At the end of each arm of a spraying drone, a milled housing holds the motor controller. This part closes the housing and carries the motor on top.

From the rotor axis, x outward along the arm:
- The housing's rim runs from x = -82 to 52. It is 76 mm wide at the inner end and 96 mm at the outer, with 12 mm corner radii.
- Its M4 threads are at (43, ±38.5) and (-73, ±30).
- The motor has a flat base with four M4 threads, 8 mm deep, on a 50 mm circle at 45°.
- Three motor wires rise at x = -38 through a grommet made for a 20 × 7 mm slot, long side across the arm.
- Load: 160 N of thrust upward and 7.6 N m of torque.
- Spray and wash water must stay out.
- 800 a year.

Everything this lid has to do lies in one plane, so I cut it by laser from 3.04 mm 6061-T6 sheet and bend nothing. The outline follows the housing's rim, which leaves a full band for sealant.

Thrust enters at the motor screws and leaves at the lid screws. The outer pair takes 73/116 of it, about 50 N per screw, over 33 mm. On a strip 30 mm wide that is 50 × 33 / 46 = 36 MPa, far below yield, so the sheet needs no ribs.

All eight screw holes are 4.5 mm, which lets the motor and housing find their places. With this thickness an M4 × 10 screw from below enters the motor by 7 of its 8 mm. The 20 × 7 mm slot is cut in the same pass. Tumbling takes off the cut edge before anodising.

CAD program (OpenSCAD, mm):

```openscad
// Housing lid.

$fn = 96;

SHEET = 3.04;
DIAGONALS = [45, 135, 225, 315];
CASE_IN = -82;
CASE_OUT = 52;
CASE_W_IN = 76;
CASE_W_OUT = 96;
CASE_CORNER = 12;
LID_SCREWS = [for (p = [[43, 38.5], [-73, 30]], s = [-1, 1]) [p[0], s * p[1]]];
PHASE_X = -38;
PHASE_SLOT = [20, 7];
MOTOR_PCD = 50;
CLEAR_M4 = 4.5;
eps = 0.01;

function polar(r, a) = [r * cos(a), r * sin(a)];

function square_on(pcd) = [for (a = DIAGONALS) polar(pcd / 2, a)];

module case_plan() {
    offset(r = CASE_CORNER)
        offset(delta = -CASE_CORNER)
            polygon([
                [CASE_IN, -CASE_W_IN / 2],
                [CASE_OUT, -CASE_W_OUT / 2],
                [CASE_OUT, CASE_W_OUT / 2],
                [CASE_IN, CASE_W_IN / 2]
            ]);
}

module slot(length, width) {
    hull()
        for (s = [-1, 1])
            translate([s * (length - width) / 2, 0])
                circle(d = width);
}

module lid() {
    difference() {
        linear_extrude(SHEET)
            case_plan();

        for (p = concat(LID_SCREWS, square_on(MOTOR_PCD)))
            translate([p[0], p[1], -eps])
                cylinder(d = CLEAR_M4, h = SHEET + 2 * eps);

        // for the phase wires; the lid is bedded in silicone
        translate([PHASE_X, 0, -eps])
            rotate([0, 0, 90])
                linear_extrude(SHEET + 2 * eps)
                    slot(PHASE_SLOT[0], PHASE_SLOT[1]);
    }
}

lid();
```
